A frameless 2.2 kW motor drives a furnace fan. Its stator needs a gas-tight barrel that passes its heat to cooling water outside. Heights are from the barrel's lower end.

- Stator: 155 mm across, 105 long, underside at 58, put in from above. Its windings, 145 across, reach 40 beyond each end.
- The rotor turns with 0.4 mm of air round it, so the stator must sit true to both end pieces.
- Lower end piece: spigot 149.9 across, 4 long. Upper end piece: spigot 156.9 across, 4 long, its face at 228.
- Round each end lies a flange 25 thick, bored 170.2. Between the flanges, rings of the same bore guide the water.
- Water pressure outside: 2 bar. Inside: nitrogen with traces of ammonia.
- Peak torque on the stator: 32 N m.

Plan for 40 a year.

The barrel has to grip the stator, keep it true and keep water out. It is turned in 304, which resists both the water and the ammonia. Outside it is 170 mm across, to fit the flanges and water rings, and it is 228 mm long.

Inside are three steps:

- **150 mm**, up to a height of 58 mm: it takes the lower spigot, clears the windings by 2.5 mm, and ends in the ledge on which the stator stands.
- **154.92 mm**, along the stator: 0.08 mm tight, for grip and for heat flow into the wall. Warming the barrel by 100 K opens it by 155 × 0.000016 × 100 = 0.25 mm, so the stator drops in.
- **157 mm**, above the stator: it lets the stator pass freely and takes the upper spigot.

The bores are finished after the end flanges are welded on, because that heat distorts the barrel.

The thinnest wall is 6.5 mm. Under 2 bar it sees 0.2 × 85 / 6.5 = 2.6 MPa.

The model, in FreeCAD:

```python
"""Motor housing."""

import FreeCAD as App
import Part
from FreeCAD import Vector

MOTOR_H = 228
HOUSING_D = 170
STATOR_D = 155
STATOR_L = 105
STATOR_RISE = 58
MOTOR_BORE = 150
STATOR_ENTRY = STATOR_D + 2


def bore(shape, d, z0, z1):
    return shape.cut(Part.makeCylinder(d / 2, z1 - z0, Vector(0, 0, z0)))


def lead_in(shape, size, *rims):
    """Chamfers round edges about z, each given as (diameter, height)."""
    rounds = [edge for edge in shape.Edges if isinstance(edge.Curve, Part.Circle)]
    return shape.makeChamfer(size, [
        edge for edge in rounds
        if any(abs(2 * edge.Curve.Radius - d) + (edge.Curve.Center - Vector(0, 0, z)).Length < 0.005 for d, z in rims)
    ])


housing = Part.makeCylinder(HOUSING_D / 2, MOTOR_H)
housing = bore(housing, MOTOR_BORE, 0, MOTOR_H)
housing = bore(housing, STATOR_D - 0.08, STATOR_RISE, MOTOR_H)
housing = bore(housing, STATOR_ENTRY, STATOR_RISE + STATOR_L, MOTOR_H)
housing = lead_in(housing, 0.5, (STATOR_D - 0.08, STATOR_RISE + STATOR_L))
housing = lead_in(housing, 1, (MOTOR_BORE, 0), (STATOR_ENTRY, MOTOR_H))

result = housing
Part.show(result)
```
